The large plastic hood of a sweeper swings down from a hinge at the tail. Its thin side edges can arrive up to 8 mm too far inward, and would then come down inside the light strips instead of above them. Design the part that steers an edge into place. Two per side, so 800 a year.

Datum: top of the steel rail below the hood's edge, at the inner face of the light strip. The rail is 3 mm thick and can be welded to; it reaches 29 mm inward from datum. The strip rises 10 mm. When shut, the hood's lower edge is 11 mm up, and its inner face there lies 0.7 mm outward of datum; higher up it leans inward by 1°.

The hood is lowered by hand and flexes. Later, someone may lean on its side with about 100 N. The place can get damp, and it shakes.

A small upright fin does this with no moving parts. It stands across the rail, so the hood's edge slides on its rim.

The outer side rises straight, 0.5 mm inward of the light strip. That leaves 1 mm to the shut hood, enough to keep it from rattling far sideways without jamming. Higher up the rim slopes inward by 9 mm over 18 mm of height, to a rounded tip 42 mm above the rail. An edge that arrives 8 mm too far inward still meets the slope and is pushed out.

The bend between straight and slope has a 10 mm radius, and the tip 3 mm, so they don't scrape the plastic.

The foot is 26 mm long and fits the rail's width. In 3 mm S235, 100 N at 24 mm height bends it with only 7 MPa. It is laser-cut flat, welded to the rail and powder-coated with it.

The model, in build123d:

```python
"""Hood guide. Stands on the rail inside the hood's edge; its slope leads the hood on.

z = 0 is the rail's top and x = 0 the sweeper's middle; the light strip's inner face lies at x = 354.
"""

import math
from build123d import *

HALF = 361  # half the width
STRIP_W = 9
STRIP_PROUD = 2
PLATE_T = 3
PLANES = {"x": Plane.YZ, "y": Plane.XZ, "z": Plane.XY}


def across(axis, at):
    """The sketch plane square to an axis; its coordinates are the two other axes in their order."""
    return PLANES[axis].offset(-at if axis == "y" else at)


def outline(*corners):
    """A sketch through corners (u, v) or (u, v, radius)."""
    with BuildSketch() as shape:
        points = [c[:2] for c in corners]
        turning = sum(a[0] * b[1] - a[1] * b[0] for a, b in zip(points, points[1:] + points[:1]))
        Polygon(*(points if turning > 0 else points[::-1]), align=None)
        for c in corners:
            if len(c) > 2:
                fillet(shape.vertices().sort_by_distance((c[0], c[1], 0))[0], c[2])
    return shape.sketch


def pad(sketch, axis, a, b, mode=Mode.ADD, draft=0):
    """Extrudes a sketch from a to b along an axis; with draft it narrows toward b."""
    return extrude(across(axis, a) * sketch, abs(b - a), dir=[math.copysign(axis == k, b - a) for k in "xyz"], taper=draft, mode=mode)


x = HALF + STRIP_PROUD - STRIP_W - 0.5
with BuildPart() as guide:
    pad(outline((x - 26, 0), (x, 0), (x, 24, 10), (x - 9, 42, 3), (x - 17, 42, 3)), "y", -PLATE_T / 2, PLATE_T / 2)

result = guide.part
```
